- Stiffens the roof flap from which a lathe's door hangs, and links it to hinge and gas spring. Two per machine, 600 a year.
- Datum: hinge axis; forward and up.
- The hinge pin is a shoulder screw, 8 mm in diameter, with a shoulder 8.5 long.
- The flap is a 2 mm sheet, with its underside 18 above the axis. It is flat from 20 behind to 591 in front.
- The gas spring pushes with 500 N when drawn out, and with up to 700 N when pushed in, as it is with the door shut. Its head sits on a shoulder screw with an M8 thread, 330 in front and 25 below.
- The door hangs from the flap 592 in front.
- Opened by hand many times a shift; oil mist.

The flap's thin sheet can't carry a door, so the rib does, and the sheet is welded along its top. It is a flat piece of S235, laser cut with no bend. The pin's shoulder settles the thickness: 8 mm leaves 0.25 of play on each side.

Bending is greatest at the spring's head. Taking the full 700 N square to the rib, between hinge and door, the moment is 700 × 330 × 262 / 592 = 102 N m. There the rib is 59 deep, and with the hole taken off the stress is about 27 N/mm². Toward both ends the moment falls, so the depth tapers to 32 at the hinge and 23 in front.

The hinge hole is drilled to 8.1 for a smooth bearing. The spring's hole is tapped M8, which 8 mm of plate can carry without a nut. The rib stops 575 in front, before the sheet bends down.

The model, in FreeCAD:

```python
"""Flap rib, drawn in its place on the machine: y runs rearward, z up, and the hinge axis is at FLAP_PIVOT."""

import FreeCAD as App
import Part
from FreeCAD import Vector

SHEET = 2
ROOF_Z = 1762
FLAP_PIVOT = (735, 1740)
STRUT_HEAD = (405, 1715)
STRUT_THREAD = 8
LUG_T = 8


def prism(x0, x1, corners):
    """A plate through corners (y, z) or (y, z, radius)."""
    points = [Vector(x0, c[0], c[1]) for c in corners]
    solid = Part.Face(Part.makePolygon(points + points[:1])).extrude(Vector(x1 - x0, 0, 0))
    for c in corners:
        if len(c) > 2:
            middle = Vector((x0 + x1) / 2, c[0], c[1])
            edges = [e for e in solid.Edges if e.CenterOfMass.distanceToPoint(middle) < 1e-3]
            solid = solid.makeFillet(c[2], edges)
    return solid


def bore(x0, x1, d, spot):
    return Part.makeCylinder(d / 2, x1 - x0, Vector(x0, *spot), Vector(1, 0, 0))


# Runs from the roof hinge past the gas spring's head
(y, z), top = FLAP_PIVOT, ROOF_Z - 2 * SHEET
piece = prism(0, LUG_T, [(y + 14, top), (160, top), (160, 1735), (STRUT_HEAD[0], STRUT_HEAD[1] - 16, 40), (y + 14, z - 14, 12)])
piece = piece.cut(bore(0, LUG_T, 8.1, FLAP_PIVOT))
piece = piece.cut(bore(0, LUG_T, STRUT_THREAD, STRUT_HEAD))

result = piece
Part.show(result)
```
